Design the anticlockwise propeller, seen from above, for a 3-inch racing quadcopter. Each craft has two, so 6,000 a year, plus spares.

It hangs under its motor and blows downwards. The motor offers a flat seat of 12.4 mm diameter and, below it, an M5 stud 13 mm long, whose first 4 mm are a plain 5 mm shank; a lock nut 5 mm thick clamps the hub from below. The guard round it has an 81 mm bore, and its top lies 3.3 mm below the seat. At 40,000 rpm it should lift about 5 N for no more than 50 mN m, and the craft must reach 100 km/h. Pupils change it by hand, and it will hit things.

A beginner's propeller must bend before it snaps, and thin edges have to fill. Nylon does both.

Three blades reach 76.2 mm, in plan 2.4 mm inside the guard's bore. Their tips turn 1 mm above the guard's top, so it keeps walls off them, but not fingers or twigs. They are widest, 13 mm in plan, at 21.5 mm radius. Pitch falls from 29 degrees at the root to 17 at the tip; at three quarters of the radius it advances 72 mm a turn, or 48 m/s at full speed against the 28 needed. Sections are cambered, with a round nose and a 0.5 mm trailing edge.

The blades rise by 1.5 degrees, so their outward pull offsets the bending of the lift. I estimate 17 MPa at the root, still to be tested. A 1 mm fillet joins blade and hub.

The hub is 7.2 mm thick, which leaves the stud 0.8 mm beyond the nut. Three pockets core it between the blades to walls of 1.2 to 1.4 mm, against sinks; behind each blade root it stays solid, 3.9 mm thick, and may still sink. The bore is reamed to 5.02 mm for a push fit on the stud's plain shank.

The part in build123d (millimetres):

```python
"""Propeller CCW, the way up it flies: the nut bears on z = 0, and the hub's top, z = 7.2, meets the motor's seat."""

from math import cos, radians, sin, sqrt, tan
from build123d import *

DRAFT = 1
HUB_D = 13
HUB_H = 7.2
HUB_BORE = 5.02
HUB_POCKET_R, HUB_POCKET_W, HUB_POCKET_ARC, HUB_FLOOR = 4.5, 1.4, 40, 1.6       # cored between the blades
PROP_R = 38.1
BLADE_AXIS_Z = 3.9
BLADE_FILLET = 1
BLADE_CONING = 1.5                              # degrees; a steeper rise would bend the root at full speed
BLADE_CAMBER = 0.04                             # a share of the chord
BLADE_LAND = 0.5                                # the thinnest trailing edge that the mould fills
BLADE = [(4, 6.2, 29, 2.1), (7.5, 7.5, 28, 1.85), (11, 8.9, 27, 1.6), (14.5, 10.3, 26, 1.4), (18, 11.8, 25, 1.3), (21.5, 13, 24, 1.2), (25, 12, 23, 1.1),
         (28.5, 10.4, 22, 1), (32, 8.7, 20, 0.9), (35, 7.2, 19, 0.8), (37, 5.4, 18, 0.75), (PROP_R, 2.6, 17, 0.7)]
AEROFOIL = [(0.02, 0.39), (0.07, 0.68), (0.16, 0.91), (0.3, 1), (0.5, 0.88), (0.7, 0.61), (0.85, 0.34)]      # along the chord: share of the thickness
THICKEST, AEROFOIL_CENTRE = 0.3, 0.47           # along the chord: its thickest place and its centre of area


def level(z):
    return Plane.XY.offset(z)


def rounded(corners):
    """A polygon of (u, v) or (u, v, corner radius)."""
    points, turns = [Vector(*c[:2]) for c in corners], []
    for k, (point, corner) in enumerate(zip(points, corners)):
        back, on = (points[k - 1] - point).normalized(), (points[(k + 1) % len(points)] - point).normalized()
        radius, half = sum(corner[2:]), radians(back.get_angle(on) / 2)
        leg = radius / tan(half)
        turns.append((point + back * leg, point + (back + on).normalized() * (radius / sin(half) - radius), point + on * leg) if radius else (point,))
    edges = [Edge.make_three_point_arc(*turn) for turn in turns if len(turn) == 3]
    edges += [Edge.make_line(a[-1], b[0]) for a, b in zip(turns, turns[1:] + turns[:1]) if (a[-1] - b[0]).length > 1e-6]
    with BuildSketch() as shape:
        face = Face(Wire(edges))
        add(face if face.normal_at().Z > 0 else -face)
    return shape.sketch


def turned(profile):
    """A solid of revolution about z from (radius, z) corners."""
    with BuildPart() as body:
        revolve(Plane.XZ * rounded(profile), Axis.Z)
    return body.part


def cone(d, z, height, draft=DRAFT):
    """A boss or hole of diameter d at z, narrowing upwards (widening, if draft is negative)."""
    return turned([(0, z), (d / 2, z), (d / 2 - height * tan(radians(draft)), z + height), (0, z + height)])


def camber_line(hand, along, radius, width, pitch, _thickness):
    """A point of a section's middle line, from the nose (0) to the trailing edge (1).

    The sections' centres lie on one straight line from the axis, coned so that the blade's pull offsets the bending of its thrust.
    """
    ahead = (AEROFOIL_CENTRE - along) * width
    arch = BLADE_CAMBER * width * (4 * along * (1 - along) - 0.75) / cos(radians(pitch)) ** 2
    return Vector(radius, hand * ahead, BLADE_AXIS_Z + radius * tan(radians(BLADE_CONING)) + ahead * tan(radians(pitch)) + arch)


def blade_section(hand, station):
    """A cambered aerofoil with a round nose and a thin trailing edge."""
    *_, pitch, thickness = station
    heights = [(along, (share * thickness + (1 - share) * BLADE_LAND * (along > THICKEST)) / cos(radians(pitch))) for along, share in AEROFOIL + [(1, 0)]]
    back, face = ([camber_line(hand, along, *station) + Vector(0, 0, side * height / 2) for along, height in heights] for side in (1, -1))
    steps = [sqrt(along) for along, _ in heights]
    skin = Edge.make_spline([*back[::-1], camber_line(hand, 0, *station), *face], parameters=[*(-t for t in steps[::-1]), 0, *steps])
    return Face(Wire([skin, Edge.make_line(face[-1], back[-1])]))


hand = 1
bore = HUB_BORE

with BuildPart() as blade:
    loft([blade_section(hand, station) for station in BLADE])
with BuildPart() as prop:
    add(cone(HUB_D, 0, HUB_H))
    with PolarLocations(0, 3):
        add(blade.part)
    hub_wall = prop.faces().filter_by(GeomType.CONE)
    fillet([edge for wall in hub_wall for edge in wall.edges() if edge.geom_type == GeomType.BSPLINE], BLADE_FILLET)
    with BuildSketch(level(HUB_H)):
        with PolarLocations(0, 3, start_angle=60):
            SlotArc(Edge.make_circle(HUB_POCKET_R, start_angle=-HUB_POCKET_ARC / 2, end_angle=HUB_POCKET_ARC / 2), HUB_POCKET_W)
    extrude(amount=HUB_FLOOR - HUB_H, taper=DRAFT, mode=Mode.SUBTRACT)
    if bore:
        Hole(bore / 2)

result = prop.part
```
